- Meets a rubber-like buffer when a robot carriage overruns its track, and passes the force into the edge of the carriage plate.
- Datum: on the carriage's end face, midway between two M6 threads that are 30 apart on a level line.
- The carriage's edge reaches from 10 above the datum to 10 below it on the outer half, and to 15 below on the inner half.
- Buffer: 50 across, rim rounded by 8, axis 5 below the datum. It pushes with up to 30 kN.
- Room: a rail's top passes 29 below, and a bracket on the track's end hangs 30 above.
- Indoors, dusty; struck rarely.
- 160 a year.

The carriage's edge is only 20 to 25 high and the buffer is 50 across, so the bare edge would cut into it. A plain block in front spreads the force.

It is 60 wide and 45 high, from 27 below the threads to 18 above. That covers all of the buffer's flat face and leaves 2 over the rail.

The lower part hangs free by up to 17. The buffer presses with 30,000 N / 1,963 mm² = 15 MPa, and on a thickness of 10 this bends the overhang with 15.3 x 17² / 2 x 6 / 10² = 133 MPa. S235 bears that.

The two holes are countersunk, so the screw heads don't dent the buffer. The screws only hold the piece in place, since the blow pushes it against the carriage. Flat bar, one saw cut to length, two holes and a tumble to break the edges: all are alike.

The model, in build123d:

```python
"""Striker. The origin is the datum; y points up, and z from the carriage toward the buffer."""

from build123d import *

BEAM_H = 150
BEAM_Z = 80
BEAM_TOP = BEAM_Z + BEAM_H
PAD_T = 12
PAD_TOP = BEAM_TOP + PAD_T
BLOCK_H = 45
STRIKER_W, STRIKER_H, STRIKER_T, STRIKER_Z, STRIKER_PITCH = 60, 45, 10, 270, 30  # on the carriage's corners; each takes nearly all of a buffer's face
CAR_T = 25
REBATE = 5
DECK = PAD_TOP + BLOCK_H + CAR_T - REBATE
STRIKER_SCREW_Z = (REBATE - CAR_T) / 2
CLEAR = {4: 4.5, 5: 5.5, 6: 6.6, 8: 9, 10: 11, 12: 13.5, 16: 17.5}
SUNK_HEAD = {5: (11.2, 3), 6: (13.44, 4)}
SIDES = (1, -1)


def slab(x0, x1, y0, y1, z0, z1, mode=Mode.ADD):
    with Locations((x0, y0, z0)):
        Box(x1 - x0, y1 - y0, z1 - z0, align=Align.MIN, mode=mode)


def pair(x, rows, middle=0):
    return [(middle + s * x, y) for y in rows for s in SIDES]


STRIKER_HOLES, STRIKER_FOOT = pair(STRIKER_PITCH / 2, [0]), STRIKER_Z - DECK - STRIKER_SCREW_Z

with BuildPart() as striker:
    slab(-STRIKER_W / 2, STRIKER_W / 2, STRIKER_FOOT, STRIKER_FOOT + STRIKER_H, 0, STRIKER_T)
    with Locations(*[(x, y, STRIKER_T) for x, y in STRIKER_HOLES]):
        CounterSinkHole(CLEAR[6] / 2, SUNK_HEAD[6][0] / 2, counter_sink_angle=90)

result = striker.part
```
